If the reach drive of a handling arm runs away, a swinging striker hits a urethane buffer at either end of its travel. I need the block that holds the buffer.

It stands on a 12 mm aluminium plate that can be reached from below. The buffer is 34 mm in diameter and 30 long, with an M6 stud 16 long. Its axis lies parallel to the plate, 35 mm above it. A large gear turns over the block, 58 mm above the plate.

The drive is cut before the striker hits, but its brake is not counted on. The moving arms hold an estimated 21 J at full speed, and the buffer's rate is 850 N/mm. That gives √(2 × 21,000 × 850) = 6 kN along the buffer's axis. The block must not shift under it, since the stop's place sets where the arm ends.

Clean room, dry, 20 to 25 °C. One block at each end of the travel, 24 machines: 48 a year.

A plain block is enough: 40 × 30 mm on the plate and 52 mm high, milled from aluminium 6061 and anodised. At 40 mm wide and 52 high it backs the whole face of the buffer, whose upper edge is also at 52, and it passes 6 mm under the gear. The buffer's stud screws into an M6 thread that runs right through.

The 6 kN act 35 mm above the foot and try to tip the block over its rear edge, 15 mm behind the screws. That pulls the screws with 6 × 35 / 15 = 14 kN. Two M8 from below share it at 7 kN each, and grip 13 mm of thread in the aluminium.

A 6 mm dowel, pressed 10 mm into the middle of the foot, fixes the block's place. Even without any friction under the foot it would bear 6000 / 28.3 = 212 N/mm² in shear. The two screws, 24 mm apart, keep the block from turning about it.

CAD program (build123d, mm):

```python
"""Reach stop."""

import math
from collections import namedtuple
from functools import cache
from build123d import *

CUT = Mode.SUBTRACT
BOTH = (1, -1)
HERE = Location()
WAY = {"+x": Rot(0, 90, 0), "-x": Rot(0, -90, 0), "+y": Rot(-90, 0, 0), "-y": Rot(90, 0, 0), "+z": Rot(0, 0, 0), "-z": Rot(180, 0, 0)}
CAP = "ISO4762"
PITCH = {3: 0.5, 4: 0.7, 5: 0.8, 6: 1, 8: 1.25}
TAP_DRILL = {3: 2.5, 4: 3.3, 5: 4.2, 6: 5, 8: 6.8}
Row = namedtuple("Row", "head d length grip sink seats")


def screws(head, d, length, way, points, grip, sink=0, frames=(HERE,)):
    """Screws whose heads look along way and bear at the points, in each of the frames."""
    return Row(head, d, length, grip, sink, [frame * Pos(*p) * WAY[way] for frame in frames for p in points])


def grid(xs, ys, zs):
    return [(x, y, z) for x in xs for y in ys for z in zs]


def either(*sizes):
    return [side * size for size in sizes for side in (-1, 1)]


DOWEL_D = 6
DOWEL_L = 20
DOWEL_PRESS = 0.02
MODULE = 2
SHOULDER_TEETH = 102
PLATE_T = 12
STRIKER_W = 24
SHOULDER_Y = -133
SPREAD = 19
REACH = 121.5
REACH_OVERRUN = 1.5
SHOULDER_X = MODULE * SHOULDER_TEETH / 2
INNER_Z = 317
INNER_AT = [Pos(s * SHOULDER_X, SHOULDER_Y, INNER_Z) * Rot(0, 0, s * SPREAD - 90) for s in BOTH]
KEY_TURN = Rot(0, 0, 180 + 90 / SHOULDER_TEETH)
REACH_PLATE_TOP = 120
GEAR_Z = 178
GEAR_AT = [at * Pos(0, 0, GEAR_Z - INNER_Z) * KEY_TURN for at in INNER_AT]
REACH_STRIKER_ANGLE = 72
REACH_STOP_R = 96
REACH_STOP_W = 40
STOP_T = 30
BUFFER_D, BUFFER_L, REACH_RISE = 34, 30, 35
REACH_STRIKER_AT = GEAR_AT[1] * Rot(0, 0, REACH_STRIKER_ANGLE)
REACH_DIAL = REACH_STRIKER_AT * Pos(0, 0, REACH_PLATE_TOP - GEAR_Z)
BUFFER_OFFSET = STRIKER_W / 2 + BUFFER_L + STOP_T / 2
REACH_STOP_AT = [REACH_DIAL * Rot(0, 0, a) * Pos(REACH_STOP_R, s * BUFFER_OFFSET, 0) for a, s in ((-REACH - REACH_OVERRUN, -1), (REACH_OVERRUN, 1))]
REACH_STOP_SCREWS = screws(CAP, 8, 25, "-z", grid(either(12), [0], [-PLATE_T]), PLATE_T, frames=REACH_STOP_AT)
PLANES = {"x": (Plane.YZ, 1), "y": (Plane.XZ, -1), "z": (Plane.XY, 1)}
AXES = {"x": (1, 0, 0), "y": (0, 1, 0), "z": (0, 0, 1)}


def across(axis, level):
    """The sketch plane across an axis; its coordinates are (y, z), (x, z) or (x, y)."""
    plane, sign = PLANES[axis]
    return plane.offset(sign * level)


def outline(plane, corners):
    """A sketch through corners (u, v), (u, v, radius) or (u, v, chamfer)."""
    with BuildSketch(plane) as sketch:
        Polygon(*[corner[:2] for corner in corners], align=None)
        for u, v, edge in (corner for corner in corners if len(corner) == 3):
            (fillet if edge > 0 else chamfer)(min(sketch.vertices(), key=lambda p: math.hypot(p.X - u, p.Y - v)), abs(edge))
    return sketch.sketch


def block(xs, ys, zs, mode=Mode.ADD):
    with Locations((sum(xs) / 2, sum(ys) / 2, sum(zs) / 2)):
        Box(*(abs(b - a) for a, b in (xs, ys, zs)), mode=mode)


def rod(diameter, axis, start, end, spots=((0, 0),), mode=Mode.ADD):
    with BuildSketch(across(axis, start)) as sketch:
        with Locations(*spots):
            Circle(diameter / 2)
    extrude(sketch.sketch, end - start, dir=AXES[axis], mode=mode)


def bore(diameter, axis, start, end, spots=((0, 0),)):
    rod(diameter, axis, start, end, spots, CUT)


def turned(profile, mode=Mode.ADD):
    """A body turned about z from corners (radius, z)."""
    revolve(outline(Plane.XZ, profile), Axis.Z, mode=mode)


def seats_in(row, place):
    """The row's seats in the coordinates of the piece that stands at place."""
    return [place.inverse() * seat for seat in row.seats]


def sink_holes(profile, seats):
    with BuildPart() as tool:
        turned(profile)
    with Locations(*seats):
        add(tool.part, mode=CUT)


def tap(row, place=HERE, through=0):
    """Tapped holes for a row of screws: through a wall of that thickness, or blind, with the tap drill's run-on."""
    r, core, top = row.d / 2, TAP_DRILL[row.d] / 2, 1 - row.grip
    if through:
        floor = [(r, -row.grip - through), (0, -row.grip - through)]
    else:
        thread = row.length + math.ceil(1.5 * PITCH[row.d])
        drilled = thread + math.ceil(2 * PITCH[row.d])
        floor = [(r, -thread), (core, -thread), (core, -drilled), (0, -drilled)]
    sink_holes([(0, top), (r, top), *floor], seats_in(row, place))


@cache
def make_reach_stop():
    with BuildPart() as part:
        block(either(REACH_STOP_W / 2), either(STOP_T / 2), (0, REACH_RISE + BUFFER_D / 2))
        bore(6, "y", *either(STOP_T / 2), [(0, REACH_RISE)])  # M6
        bore(DOWEL_D - DOWEL_PRESS, "z", 0, DOWEL_L / 2)
        tap(REACH_STOP_SCREWS, REACH_STOP_AT[0])
    return part.part


result = make_reach_stop()
```
